Design the point under a cargo drone's belly from which the load hangs.

- Load: 20 kg, so 200 N steady; allow 600 N for a jerk on the sling.
- It bolts up against a flat belly plate. Above the plate a cross bar, 16 mm wide, has two M5 threads at x = ±38 mm from the centre.
- The sling's shackle has a 12 mm pin, 19 mm between its cheeks, and ears 26 mm across. The ears must swing clear of the belly plate.
- Used outdoors in rain; the shackle goes on and off at every lift.
- Yearly need: 36.

A single piece of 6061-T6, milled to 16 mm thick from 20 mm flat bar, does the job. It matches the cross bar's width and leaves 1.5 mm on each side inside the shackle.

The hole is 14 mm, so the 12 mm pin goes in easily with cold hands. Its centre lies 20 mm below the belly, which leaves 7 mm above the shackle's ears. Nearly 7 mm of metal stays round the hole. At 600 N the two sides, 2 × 6.7 × 16 mm, see about 3 MPa, so wear sets this size rather than strength.

The foot is 92 mm long and 6 mm thick. From each screw to the start of the thick middle is 10 mm, so 300 N gives 3 N m on 96 mm³, or 31 MPa. The foot runs into the eye at 45° with 7 mm radii, which an end mill leaves anyway. The outline is profiled from one side, then the bar is turned over and faced.

The model, in OpenSCAD:

```openscad
// Cargo eye. Hangs under the centre of mass. y points up, from 0 at the belly plate's underside; the shackle's pin lies along z.

$fn = 96;

CLEAR_5 = 5.5;
BAR_W = 16;
BAR_SCREW_X = 38;
CARGO_L = 92;
CARGO_FOOT = 6;
CARGO_DROP = 20;
CARGO_EYE = [28, 14];  // outer and inner diameter
eps = 0.01;

function unit(v) = v / norm(v);

// Points of the arc that rounds corner p, between its neighbours a and b.
function corner_arc(p, a, b, radius) =
    let (
        u = unit(a - p),
        v = unit(b - p),
        half_angle = acos(u * v) / 2,
        centre = p + unit(u + v) * radius / sin(half_angle),
        first = p + u * radius / tan(half_angle) - centre,
        start = atan2(first.y, first.x),
        sweep = -sign(cross(u, v)) * (180 - 2 * half_angle),
        steps = ceil($fn * abs(sweep) / 360)
    )
    [for (i = [0:steps]) centre + radius * [cos(start + sweep * i / steps), sin(start + sweep * i / steps)]];

// An outline through [x, y, rounding] corners.
module rounded(corners) {
    n = len(corners);
    xy = [for (c = corners) [c.x, c.y]];
    polygon([
        for (i = [0:n - 1])
            each corners[i].z > 0
                ? corner_arc(xy[i], xy[(i + n - 1) % n], xy[(i + 1) % n], corners[i].z)
                : [xy[i]]
    ]);
}

module cargo_outline() {
    r = CARGO_EYE[0] / 2;
    half = [
        [CARGO_L / 2, 0, 0],
        [CARGO_L / 2, -CARGO_FOOT, 1],
        [r + 14, -CARGO_FOOT, 7],
        [r, -CARGO_DROP, 7],
        [r - 3, -CARGO_DROP - r, 10]
    ];
    rounded([
        for (i = [len(half) - 1:-1:0]) half[i],
        for (c = half) [-c.x, c.y, c.z]
    ]);
}

module cargo_holes() {
    for (s = [1, -1])
        translate([s * BAR_SCREW_X, -CARGO_FOOT - eps, 0])
            rotate([-90, 0, 0])
                cylinder(d = CLEAR_5, h = CARGO_FOOT + 2 * eps);
    translate([0, -CARGO_DROP, 0])
        cylinder(d = CARGO_EYE[1], h = BAR_W + 2 * eps, center = true);
}

difference() {
    linear_extrude(height = BAR_W, center = true)
        cargo_outline();
    cargo_holes();
}
```
